We need the outer sleeve of a pluggable module. It closes the housing and earths it to a cage 14 x 8.95 mm inside. Outside it is 13.55 x 8.55, between x 0, the cage stop, and x 47.5; z 0 is its underside.

It slides onto the housing from the rear and must then stay on against 12.5 N. The housing offers a collar 13.2 wide, z 0.2 to 8.35, from x 3.6 to 7; roof grooves at y ±4.5 to 5.3, down to z 7.45; roof rails outside them with undersides at z 5.35; and posts at x 35 to 36.85, y ±4.65 to 6.6, whose front faces slant about 27 degrees. Collar and rails have 0.35 chamfers along the edges that the sleeve bends round. Lugs at the housing's front corners end at x 0.55 below and x 1.55 above, and stop the sleeve from sliding further forward. Beside the latch tail, at y ±1.8 to 2.8, the housing backs the sleeve's floor from x 1.95 on, at z 0.25.

Keep the roof open between the grooves behind x 16.4 for a label, and the underside open behind x 37.1. A latch tail 3 mm wide, with 0.1 side play, moves through the floor up to x 5; the cage's tongue must be held down beside it. 300,000 a year.

The sleeve has to be wall and spring at once, so it is 0.15 mm stainless spring strip, type 301, nickel plated. A progressive die cuts and forms it and the last folds close over a mandrel. Hard strip cracks in tight corners, so the inside radius is 0.6 mm, four thicknesses.

Sixteen fingers round the mouth and two arched springs on top bridge the 0.2 mm gap to the cage. The floor's fingers have their roots at x 3.6, where the collar begins to back them.

Behind the front flaps the top narrows to two rails, whose lips run in the roof grooves. A small tab bent in at each side window runs under the housing's rail. Near the rear, a tab on each side is pushed in ahead of the post. It slopes about 26 degrees, square to the post's face, so it is pressed end-on. The floor notch is 3.6 wide: the latch tail passes freely and flat lands beside it hold the tongue down.

The model, in CadQuery:

```python
"""Cover."""

import math
import cadquery as cq

LENGTH, WIDTH, HEIGHT = 47.5, 13.55, 8.55
OPENING_X = 37.1  # the underside is open from here on
PLAY = 0.05
SHEET, BEND_R = 0.15, 0.6  # hard spring strip needs a rounder corner
SIDE = WIDTH / 2
SLOT = 0.35
TAB_R, WINDOW_R, STEP_R, NOTCH_R = 0.2, 0.3, 0.4, 0.5  # corners of the punches
FINGER_ROOT, FINGER_KNEE, FINGER_CREST, FINGER_TIP, FINGER_DROP = 2.9, 2.5, 1.05, 0.45, 0.2
FLOOR_ROOT, FLOOR_CREST, FLOOR_TIP = 3.6, 1.4, 0.75  # the floor's fingers are longer and softer
TOP_RISES, SIDE_RISES, FLOOR_RISES = (0.6, 0.5, 0.4), (0.4, 0.5, 0.4), (0.4, 0.3)  # lowest beside the stiff corners
FINGER_R, FINGER_TIP_R = 1.2, 0.4
TOP_PITCH, SIDE_PITCH, SIDE_FINGER_Z = 2, 2.15, 1.3
FLOOR_PITCH, LAND_Y = 1.5, 3  # flat lands beside the latch post hold the cage's tongue down
ARCH = [(10.1, 0), (9.3, 0), (6.1, 0.54), (4.7, 0.25)]  # long grounding springs
ARCH_R, ARCH_Y, ARCH_W, ARCH_FRONT = 3, 2.45, 1.75, 4.1
SEAM, VEE_X, RELIEF_X, RELIEF_Y, LIP_X = 0.1, 10.7, 14.9, 5.9, 16.2  # the top flaps meet, then part in a V
LIP_Y, LIP_Z = 5.1, 7.55
TOP_CORNER_X, LOW_CORNER_X = 1.6, 0.6
WINDOW_X, WINDOW_Z, WINDOW_L, WINDOW_H = 19.1, 5.05, 2.4, 1.9
GUIDE_W, GUIDE_Y, GUIDE_Z = 1.5, 5.7, 5.3  # tab that runs under the body's rail
LOCK = [(33.4, 0), (33.7, 0), (35.05, -0.65)]  # tab that is pushed in before the body's post once the cover is home
LOCK_Z, LOCK_W, LOCK_SLOT, LOCK_END = 1.6, 1.1, 0.45, 35.45  # the tab's end is punched free, not sheared
LOCK_L = math.dist(*LOCK[:2]) + math.dist(*LOCK[1:])
SKIRT_X, SKIRT_Z, STEP_X, STEP_Z, HEEL_X, HEEL_Z = 36.3, 0.8, 45.5, 3.4, 47.3, 5.3  # stepped rear of the sides
FLOOR_Y, NOTCH_X, NOTCH_Y = 5.9, 5.3, 1.8  # the notch clears the rocker's tail at both ends of its side play


def strip(workplane, line, thickness, radius):
    """Side view of a bent strip, from its middle line and inside radius."""
    points = [cq.Vector(x, y, 0) for x, y in line]
    runs = [(b - a).normalized() for a, b in zip(points, points[1:])]

    # Ends of the straight runs, each with its direction
    stations = [(points[0], runs[0])]
    for corner, u, v in zip(points[1:], runs, runs[1:]):
        setback = (radius + thickness / 2) * math.tan(u.getAngle(v) / 2)
        stations += [(corner - u * setback, u), (corner + v * setback, v)]
    stations.append((points[-1], runs[-1]))

    left, right = [
        [(p.x - u.y * offset, p.y + u.x * offset) for p, u in stations]
        for offset in (thickness / 2, -thickness / 2)
    ]
    outline = workplane.moveTo(*right[0])
    for edge in (left, right[::-1]):
        outline = outline.lineTo(*edge[0]).lineTo(*edge[1])
        for bend_end, run_end in zip(edge[2::2], edge[3::2]):
            outline = outline.tangentArcPoint(bend_end, relative=False).lineTo(*run_end)
    return outline.close()


def between(a0, a1, b0, b1, radius=0):
    """A rectangle given by its limits."""
    area = cq.Sketch().push([((a0 + a1) / 2, (b0 + b1) / 2)]).rect(a1 - a0, b1 - b0).reset()
    if radius:
        area = area.vertices().fillet(radius).reset()
    return area


def tongue(line, width, radius, tip_radius=0):
    """A spring of the cover, rising to +z from the sheet's middle plane."""
    spring = strip(cq.Workplane("XZ"), line, SHEET, radius).extrude(width / 2, both=True)
    if tip_radius:
        tip = between(line[-1][0] - PLAY, LENGTH, -width / 2, width / 2, tip_radius)
        spring = spring.intersect(cq.Workplane("XY").placeSketch(tip).extrude(HEIGHT, both=True))
    return spring


def finger_lines(rises, root=FINGER_ROOT, crest=FINGER_CREST, tip=FINGER_TIP):
    """Middle lines (x, rise) of a row of fingers."""
    return [[(root, 0), (FINGER_KNEE, 0), (crest, rise), (tip, rise - FINGER_DROP)] for rise in rises]


TOP_FINGERS, SIDE_FINGERS = finger_lines(TOP_RISES), finger_lines(SIDE_RISES)
FLOOR_FINGERS = finger_lines(FLOOR_RISES, FLOOR_ROOT, FLOOR_CREST, FLOOR_TIP)


def finger_room(first, pitch, lines):
    """Room for a row of fingers, with the round ends of their slots."""
    slot_end = lines[0][0][0] - SLOT / 2
    return (
        between(0, slot_end, first - SLOT / 2, first + len(lines) * pitch + SLOT / 2)
        .push([(slot_end, first + i * pitch) for i in range(len(lines) + 1)])
        .circle(SLOT / 2)
        .reset()
        .clean()
    )


locked = True

outer_r, mid = BEND_R + SHEET, SHEET / 2
top, side = cq.Plane.XY(origin=(0, 0, HEIGHT - outer_r)), cq.Plane.XZ(origin=(0, SIDE, 0))

# One half: floor, side and top flap in front, a rail with a lip behind
wall = [(0, mid), (SIDE - mid, mid), (SIDE - mid, HEIGHT - mid)]
cover = strip(
    cq.Workplane("YZ", origin=(LOW_CORNER_X, 0, 0)),
    wall + [(SEAM / 2, HEIGHT - mid)],
    SHEET,
    BEND_R,
).extrude(LIP_X - LOW_CORNER_X)
rail = strip(
    cq.Workplane("YZ", origin=(LIP_X, 0, 0)),
    wall + [(LIP_Y + mid, HEIGHT - mid), (LIP_Y + mid, LIP_Z)],
    SHEET,
    BEND_R,
).extrude(LENGTH - LIP_X)
cover = cover.union(rail)

# Top: the V, and room for fingers and arched spring
vee = (
    cq.Sketch()
    .polygon([(VEE_X, 0), (LIP_X, 0), (LIP_X, RELIEF_Y), (RELIEF_X, RELIEF_Y), (VEE_X, 0)])
    .vertices(">Y")
    .fillet(WINDOW_R)
    .reset()
)
for area in (
    vee,
    finger_room(0, TOP_PITCH, TOP_FINGERS),
    between(ARCH_FRONT, ARCH[0][0], ARCH_Y - ARCH_W / 2 - SLOT, ARCH_Y + ARCH_W / 2 + SLOT, SLOT / 2),
):
    cover = cover.cut(cq.Workplane(top).placeSketch(area).extrude(HEIGHT))

# Floor: notch for the rocker, room for fingers, open rear
for area in (
    between(-NOTCH_X, NOTCH_X, -NOTCH_Y, NOTCH_Y, NOTCH_R),
    finger_room(LAND_Y, FLOOR_PITCH, FLOOR_FINGERS),
    between(LOCK[0][0], LOCK_END, FLOOR_Y, WIDTH),
    between(SKIRT_X, LENGTH, FLOOR_Y, WIDTH),
    between(OPENING_X, LENGTH, 0, WIDTH),
):
    cover = cover.cut(cq.Workplane("XY").placeSketch(area).extrude(outer_r))

# Side: room for fingers, window, locking tab and stepped rear
window = between(
    WINDOW_X - WINDOW_L / 2,
    WINDOW_X + WINDOW_L / 2,
    WINDOW_Z - WINDOW_H / 2,
    WINDOW_Z + WINDOW_H / 2,
    WINDOW_R,
)
rear = (
    cq.Sketch()
    .polygon([
        (SKIRT_X, -1), (LENGTH + 1, -1), (LENGTH + 1, HEEL_Z), (HEEL_X, HEEL_Z), (HEEL_X, STEP_Z),
        (STEP_X, STEP_Z), (STEP_X, SKIRT_Z), (SKIRT_X, SKIRT_Z), (SKIRT_X, -1),
    ])
    .vertices(cq.selectors.BoxSelector((0, 0, -1), (LENGTH, STEP_Z + STEP_R, 1)))
    .fillet(STEP_R)
    .reset()
)
for area in (
    finger_room(SIDE_FINGER_Z, SIDE_PITCH, SIDE_FINGERS),
    between(0, TOP_CORNER_X, SIDE_FINGER_Z, HEIGHT),
    window,
    between(LOCK[0][0], LOCK_END, -1, LOCK_Z + LOCK_W / 2 + LOCK_SLOT, TAB_R),
    rear,
):
    cover = cover.cut(cq.Workplane(side).placeSketch(area).extrude(outer_r))

# Springs and tabs
for i, line in enumerate(TOP_FINGERS):
    finger = tongue(line, TOP_PITCH - SLOT, FINGER_R, FINGER_TIP_R)
    cover = cover.union(finger.translate((0, TOP_PITCH * (i + 0.5), HEIGHT - mid)))
for i, line in enumerate(FLOOR_FINGERS):
    finger = tongue(line, FLOOR_PITCH - SLOT, FINGER_R, FINGER_TIP_R).rotate((0, 0, 0), (1, 0, 0), 180)
    cover = cover.union(finger.translate((0, LAND_Y + FLOOR_PITCH * (i + 0.5), mid)))
for i, line in enumerate(SIDE_FINGERS):
    finger = tongue(line, SIDE_PITCH - SLOT, FINGER_R, FINGER_TIP_R).rotate((0, 0, 0), (1, 0, 0), -90)
    cover = cover.union(finger.translate((0, SIDE - mid, SIDE_FINGER_Z + SIDE_PITCH * (i + 0.5))))
cover = cover.union(tongue(ARCH, ARCH_W, ARCH_R, TAB_R).translate((0, ARCH_Y, HEIGHT - mid)))
if locked:
    lock = tongue(LOCK, LOCK_W, FINGER_R)
else:
    lock = cq.Workplane("XY", origin=(LOCK[0][0] + LOCK_L / 2, 0, 0)).box(LOCK_L, LOCK_W, SHEET)
cover = cover.union(lock.rotate((0, 0, 0), (1, 0, 0), -90).translate((0, SIDE - mid, LOCK_Z)))
guide = strip(
    cq.Workplane("YZ", origin=(WINDOW_X, 0, 0)),
    [(SIDE - mid, WINDOW_Z + WINDOW_H / 2), (SIDE - mid, GUIDE_Z - mid), (GUIDE_Y, GUIDE_Z - mid)],
    SHEET,
    BEND_R,
).extrude(GUIDE_W / 2, both=True)
cover = cover.union(guide)

result = cover.mirror("XZ", union=True)
```
